- One sheet of the stator in a 48 V outer-rotor motor. The stack is 30 mm high.
- 240,000 sheets a year at 60 in each stack.
- Datum: the motor's axis.
- Outside: 30 magnets with their faces at radius 48.0, turning; the air gap is 0.5 mm.
- Inside: a carrier of 55.9 mm diameter with one groove 4.2 mm wide, its floor at radius 26.5.
- 27 coils, each of 32 turns of 0.8 mm wire, wound in place through the slot mouths.
- Three Hall sensors, 4.1 mm wide and 1.5 mm thick, centred at radius 46.6. They stand in slot mouths 40° apart, the middle one 90° from the carrier's groove.
- Speed 170 rpm under load, 290 rpm free. Torque 17 N m at peak.

Fifteen pole pairs at 170 rpm give 42.5 Hz, and 73 Hz at free speed. That is low enough for ordinary 0.5 mm M400-50A; thinner sheet would only add strokes. At 240,000 a year the sheet is stamped.

The outside is 95 mm, which leaves the 0.5 mm gap. The teeth are 4.4 mm wide with parallel sides, so the flux density stays even along them and the coils have straight flanks. The ring behind the slots is 3 mm. It carries half of a tooth's flux, so it is less loaded than the teeth.

The slot mouths are 2.2 mm, wide enough for the 0.8 mm wire. Three of them open to 4.4 mm and take the sensors with 0.15 mm a side. A single inward tab, 4 x 1.4 mm, keys every sheet to the carrier and keeps those three mouths in line.

CAD program (build123d, mm):

```python
"""Lamination."""

import math
from build123d import *

SHEET_T = 0.5
IRON_BORE_R = 50.5
MAGNET_T = 2.5
AIR_GAP = 0.5
STATOR_R = IRON_BORE_R - MAGNET_T - AIR_GAP
STATOR_BORE_R, SLOT_ROOT_R = 28, 31
TEETH, TOOTH_W, SHOE_X, SHOE_TIP_R = 27, 4.4, 45.6, 46.4
TOOTH_PITCH = 360 / TEETH
SLOT_MOUTH, HALL_MOUTH = 2.2, 4.4
TAB_W, TAB_H = 4, 1.4  # keys the laminations to the carrier
HALL_ANGLES = (-40, 0, 40)
HALL_R = 46.6
HALL_BODY = (1.5, 4.1, 3)


def swung(x, y, angle):
    """The point (x, y), turned about the origin."""
    turned = Vector(x, y).rotate(Axis.Z, angle)
    return turned.X, turned.Y


def slot_outline(mouth, reach=STATOR_R + 1):
    """Corners of one winding slot, which lies along x."""
    half = TOOTH_PITCH / 2
    root = swung(math.sqrt(SLOT_ROOT_R**2 - TOOTH_W**2 / 4), -TOOTH_W / 2, half)
    side = [root, swung(SHOE_X, -TOOTH_W / 2, half), (SHOE_TIP_R if mouth == SLOT_MOUTH else HALL_R - HALL_BODY[0] / 2, mouth / 2), (reach, mouth / 2)]
    return [(x, -y) for x, y in side] + side[::-1]


def slots():
    """Angle and mouth of each slot; three are wider and hold the Hall sensors."""
    angles = [(k + 0.5) * TOOTH_PITCH for k in range(TEETH)]
    return [(a, HALL_MOUTH if round(a - 180, 3) in HALL_ANGLES else SLOT_MOUTH) for a in angles]


with BuildPart() as lamination:
    with BuildSketch():
        Circle(STATOR_R)
        Circle(STATOR_BORE_R, mode=Mode.SUBTRACT)
        with Locations((0, STATOR_BORE_R)):
            Rectangle(TAB_W, 2 * TAB_H)
        for angle, mouth in slots():
            Polygon(*slot_outline(mouth), rotation=angle, align=None, mode=Mode.SUBTRACT)
    extrude(amount=SHEET_T)

result = lamination.part
```
